Each of a camera gimbal's three direct-drive motors needs a hollow shaft that carries the next link. Depths are behind the housing's front face. Two 25 x 37 x 7 mm bearings lie at 2 to 9 and 25.5 to 32.5 mm; only their inner rings may be touched. The rotor's hub sits between them, with a 3 x 10 mm key centred 17 mm deep. A nut with M25 x 1 thread clamps rings and hub from behind and ends at 38.5 mm. Two of them hold a slip ring of 15.9 mm, locked by a screw from the side. The link's face turns 4 mm in front of the housing, with a 56 mm recess 3 mm deep and four M4 screws on 16 x 44 mm. In the roll motor's link, recess and screw holes are slots: it slides 21 mm along the 16 mm side and is clamped. Two have a 4 mm stop pin at radius 23.5 mm, pointing back into the housing. The worst load is 17 N m of bending at the front bearing; peak torque is 2.1 N m. 450 a year.

Shaft and flange are one turned piece, so both bearing seats and the nut's thread are cut in one chucking and run true.

The journal is 24.99 mm with a 16 mm bore. At the front bearing, 17 N m over 1,277 mm³ gives 13 MPa, so the bore costs no strength that matters. A 28 mm shoulder touches only the inner ring. The key seat is 1.8 mm deep and leaves 2.7 mm of wall. A relief of 23.6 mm ends the thread under the rear bearing.

The flange is 55.92 mm across and 6 mm thick. Half of it enters the link's recess and centres it, though the slotted link is only guided across its slot and held along it by the clamped screws; the other half turns in the gap. It has four M4 threads right through, a reamed hole for the stop pin, and an M3 thread from its rim to the bore for the slip ring's screw. I choose 7075-T6 because these threads are only 6 mm long, and it is stronger there than 6061.

The model, in CadQuery:

```python
"""Motor shaft. z runs forward from the housing's front face, so depths behind it are negative."""

import cadquery as cq

UP, RIGHT = (0, 0, 1), (1, 0, 0)
LEAD_IN = 0.3
BEARING_6805 = (25, 37, 7)
STOP_PIN = (4, 10)  # ISO 8734
HUB_KEY = (3, 10, 1.8)

BEARING_Z = (-9, -32.5)
BEARING_FRONT = [z + BEARING_6805[2] for z in BEARING_Z]
JOURNAL_R = BEARING_6805[0] / 2 - 0.005
ABUTMENT_R = 14
FLANGE_D, FLANGE_Z, FLANGE_T, SHAFT_END, SHAFT_BORE = 56, 7, 6, -38.5, 16
FLANGE_BOLTS = (16, 44)
FLANGE_BACK = FLANGE_Z - FLANGE_T
FLANGE_R = FLANGE_D / 2 - 0.04
BORE_R = SHAFT_BORE / 2
SHAFT_RELIEF = (23.6, BEARING_Z[1] - 0.5, BEARING_Z[1] + 1.1)
STOP_R = 23.5
RING_SCREW_Z = FLANGE_Z - FLANGE_T / 2
HUB_KEY_Z = -17

# turned body, with its chamfers and the fillet behind the flange
shaft = (
    cq.Workplane("XZ")
    .moveTo(BORE_R, SHAFT_END + 0.5)
    .lineTo(BORE_R + 0.5, SHAFT_END)
    .lineTo(JOURNAL_R - 0.7, SHAFT_END)
    .lineTo(JOURNAL_R, SHAFT_END + 0.7)
    .lineTo(JOURNAL_R, BEARING_FRONT[0])
    .lineTo(ABUTMENT_R, BEARING_FRONT[0])
    .lineTo(ABUTMENT_R, FLANGE_BACK - 1.5)
    .tangentArcPoint((ABUTMENT_R + 1.5, FLANGE_BACK), relative=False)
    .lineTo(FLANGE_R - 0.3, FLANGE_BACK)
    .lineTo(FLANGE_R, FLANGE_BACK + 0.3)
    .lineTo(FLANGE_R, FLANGE_Z - 0.5)
    .lineTo(FLANGE_R - 0.5, FLANGE_Z)
    .lineTo(BORE_R + 0.5, FLANGE_Z)
    .lineTo(BORE_R, FLANGE_Z - 0.5)
    .close()
    .revolve(360, (0, 0), (0, 1))
)

# relief groove
relief_d, relief_start, relief_end = SHAFT_RELIEF
shaft = shaft.cut(
    cq.Workplane("XY", origin=(0, 0, relief_start))
    .circle(relief_d / 2 + 1.5)
    .circle(relief_d / 2)
    .extrude(relief_end - relief_start)
)

# hub key seat
width, length, depth = HUB_KEY
shaft = shaft.cut(
    cq.Workplane(cq.Plane((BEARING_6805[0] / 2 - depth, 0, HUB_KEY_Z), UP, RIGHT))
    .slot2D(length, width)
    .extrude(depth)
)

# flange bolts, stop pin and ring screw
flange_front = cq.Workplane("XY", origin=(0, 0, FLANGE_Z))
stop_pin_d = STOP_PIN[0] - 0.03
shaft = (
    shaft.copyWorkplane(flange_front)
    .rarray(*FLANGE_BOLTS, 2, 2)
    .hole(4)
    .copyWorkplane(flange_front)
    .pushPoints([(-STOP_R, 0)])
    .cskHole(stop_pin_d, stop_pin_d + 2 * LEAD_IN, 90)
    .copyWorkplane(cq.Workplane("YZ", origin=(FLANGE_D / 2, 0, RING_SCREW_Z)))
    .pushPoints([(0, 0)])
    .hole(3, (FLANGE_D - SHAFT_BORE) / 2 + 0.5)
)

result = shaft
```
